We need a cross tie for the rear of a small robot's chassis. It joins two upright steel side walls whose inner faces are 224 mm apart, and it is welded to both. Each wall carries about 530 N of lifted load, and the tie keeps the pair upright and square.

Datum is the underside of the flat cover, which lies directly over the tie. The walls' top edges end 7 mm below it and are 46 mm long here. The space for the tie is free down to 28 mm below the datum, where the main switch's leads pass under its rear edge.

It also holds two radio aerials, 60 mm either side of the middle. Each is a 30 mm puck that stands on the tie and pokes through the cover, with an M12 stud 14 mm long and a nut 4 mm thick underneath. Indoor use, 200 robots a year, one tie in each.

A flat strip would hold the spacing but let the walls lean, so the tie needs depth where it meets them. I make it a channel, laser-cut and bent from 3 mm S235 steel like a bracket, with no tooling of its own.

It is 224 mm long, 40 mm wide and 22 mm deep, open downwards. The top lies level with the cover's underside. The walls stop 7 mm lower, so both legs overlap them by 15 mm and can be welded there. The 40 mm width stays inside the 46 mm of raised wall, with 6 mm left over in all for the beads.

The flat top is the seat for the aerials: two 12.5 mm holes, 120 mm apart. With 3 mm of sheet and a 4 mm nut, half of the 14 mm stud is still free for the cable.

The part in CadQuery (millimetres):

```python
"""Bridge."""

import cadquery as cq

frame_t = 3
web_y = 112
bridge_w = 40
bridge_h = 22
aerial_y = 60
aerial_thread = 12


def channel(w, h, length, r):
    """A solid bar below z = 0 along y, with its two long top edges rounded."""
    return (
        cq.Workplane("XY")
        .box(w, length, h, centered=(True, True, False))
        .translate((0, 0, -h))
        .edges("|Y and >Z")
        .fillet(r)
    )


inside = channel(bridge_w - 2 * frame_t, bridge_h - frame_t, 2 * web_y, frame_t)

bridge = (
    channel(bridge_w, bridge_h, 2 * web_y, 2 * frame_t)
    .cut(inside.translate((0, 0, -frame_t)))
    .faces(">Z")
    .workplane(origin=(0, 0, 0))
    .pushPoints([(0, -aerial_y), (0, aerial_y)])
    .hole(aerial_thread + 0.5)
)

result = bridge
```
